- Closes the pressure side of a diaphragm valve from below and holds its return spring.
- Datum: valve axis in the face that meets the body, z up.
- Body: four 2.9 mm tapping screws at (±8.5, ±16), in bosses 6 mm across that end at the datum; a round chamber wall 32.2 mm across to centre on.
- Diaphragm: a soft rim bead, radius 13.1 to 14.9 mm, hangs 2.2 mm below the datum and must be squeezed. A web 0.8 mm thick, flat under the datum beside the bead, joins it to a pad 18.8 mm across. The pad's underside is at z = −3.8 when shut, and must stop 1.8 mm lower.
- A valve head 7 mm across needs guiding. Its spring, 6 mm outside with 0.5 mm wire, is 6 mm long when its upper end is lowest, at z = −9.2.
- An outer cover is held by one 2.9 mm tapping screw at (9, 0), against a face at z = −17.
- Water to 6 bar, surges to 8 bar, always wet.
- 200,000 a year.

At 8 bar the water pushes on a circle of up to 15.6 mm radius with 610 N, or 153 N a screw. The screws leave 32 mm of rim unsupported on two sides, so the danger is the rim bowing away from the seal. I mould the cap in 30% glass-filled nylon for stiffness and make its rim 8 mm deep, with a web inside it that reaches 4 mm below the datum and is 2.2 mm thick under the bead's groove. I estimate 0.11 mm of lift at 6 bar, still to be tested. The bead sits in a groove 1.8 mm deep, so it starts with 0.4 mm of squeeze.

A 1.2 mm skirt centres the cap on the chamber wall. In the middle, a narrow tower holds the spring on a short peg. Four ribs guide the valve head, and their tops at z = −5.6 stop the pad. The cover's screw has its own boss beside the tower. Everything draws straight out of the mould.

CAD program (CadQuery, mm):

```python
"""Valve cap."""

from math import radians, tan
import cadquery as cq

WALL, DRAFT = 2, 0.6
SLOPE = tan(radians(DRAFT))
SEAT_Z = -10.5
FACE_Z = -10.2
CHAMBER_D = 25
CHAMBER_WALL = 3.7
BOSS_D, PILOT_D, CLEAR_D = 6.2, 2.4, 3.2  # for 2.9 tapping screws
CAP_SCREWS = [(x, y) for x in (-8.5, 8.5) for y in (-16, 16)]
VALVE_X = -9
LIFT = 1.8
PAD_TOP = SEAT_Z - FACE_Z
PAD_T = 3.5
WEB_T = 0.8
BEAD_R = 13.1
BEAD_W = 1.8
BEAD_H = 2.2
BEAD_SQUEEZE = 0.4
CAP_T, CAP_WEB, CAP_R, CAP_SKIRT, CAP_DEPTH, DISH_R, DISH_Z, TOWER_R, SPRING_SEAT = 8, 4, 18.2, 1.2, 17, 11.4, -7, 4.5, -15.2
SPRING_D = 6
SPRING_WIRE = 0.5
SPRING_GUIDE_D = SPRING_D - 2 * SPRING_WIRE - 0.4
HEAD_R = 3.5


def peg(d, z0, z1, points=((0, 0),)):
    """A drafted round at each point, d across at z0, that narrows toward z1."""
    height = abs(z1 - z0)
    cone = cq.Solid.makeCone(d / 2, d / 2 - SLOPE * height, height, cq.Vector(0, 0, z0), cq.Vector(0, 0, z1 - z0))
    return cq.Workplane("XY").pushPoints(points).eachpoint(lambda loc: cone.moved(loc))


def turned(*section, rounds=()):
    """A half section of (radius, height) points, revolved; `rounds` lists (point's number, radius)."""
    half = cq.Sketch().polygon([*section, section[0]])
    for k, radius in rounds:
        half = half.vertices(cq.selectors.NearestToPointSelector((*section[k], 0))).fillet(radius).reset()
    return cq.Workplane("XZ").placeSketch(half).revolve(360, (0, 0, 0), (0, 1, 0))


# Origin: the valve's axis in the face that meets the body. A deep rim carries the pressure to the screws
lip, groove, floor = BEAD_R - 0.3, BEAD_R + BEAD_W + 0.7, BEAD_SQUEEZE - BEAD_H
cap = turned((0, 0), (CAP_R, 0), (CAP_R - 0.1, -CAP_T), (CAP_R - 1.9, -CAP_T), (CAP_R - WALL, -CAP_WEB), (DISH_R + 2.2, -CAP_WEB), (DISH_R + 1.6, DISH_Z - 2.2),
             (TOWER_R + 1.9, DISH_Z - 2.2), (TOWER_R + 1.7, -CAP_DEPTH), (0, -CAP_DEPTH), rounds=[(4, 0.8), (5, 0.8), (6, 1), (7, 0.8)])
cap = cap.union(peg(BOSS_D + 0.2, 0, -CAP_T, CAP_SCREWS))

# a skirt centres it on the body and shuts the bead in
skirt = (
    cq.Workplane("XY")
    .circle(CAP_R)
    .circle(CHAMBER_D / 2 + CHAMBER_WALL)
    .extrude(CAP_SKIRT)
    .cut(cq.Workplane("XY").pushPoints(CAP_SCREWS).circle(BOSS_D / 2 + 0.3).extrude(CAP_SKIRT))
)
cap = cap.union(skirt)

# boss for the cover's screw
cap = cap.union(peg(BOSS_D, DISH_Z - 1.2, -CAP_DEPTH, [(-VALVE_X, 0)]))
cap = cap.cut(peg(PILOT_D, -CAP_DEPTH, DISH_Z - 1.4, [(-VALVE_X, 0)]))

cap = cap.cut(
    turned((0, 0), (groove, 0), (groove, floor), (lip, floor), (lip, 0.1 - WEB_T), (DISH_R, 0.1 - WEB_T), (DISH_R - 0.4, DISH_Z), (TOWER_R + 0.1, DISH_Z),
           (TOWER_R - 0.1, SPRING_SEAT), (0, SPRING_SEAT), rounds=[(6, 1), (8, 0.5)])
)

# ribs guide the rod head and stop the diaphragm
ribs = (
    cq.Workplane("XY", origin=(0, 0, SPRING_SEAT))
    .polarArray(HEAD_R + 0.1 + 2.3 / 2, 45, 360, 4)
    .rect(2.3, 1.4)
    .extrude(PAD_TOP - PAD_T - LIFT - SPRING_SEAT, taper=DRAFT)
)
cap = cap.union(ribs)
cap = cap.union(peg(SPRING_GUIDE_D, SPRING_SEAT, SPRING_SEAT + 1))
cap = cap.cut(peg(CLEAR_D + 0.1, -CAP_T, 0, CAP_SCREWS))

result = cap
```
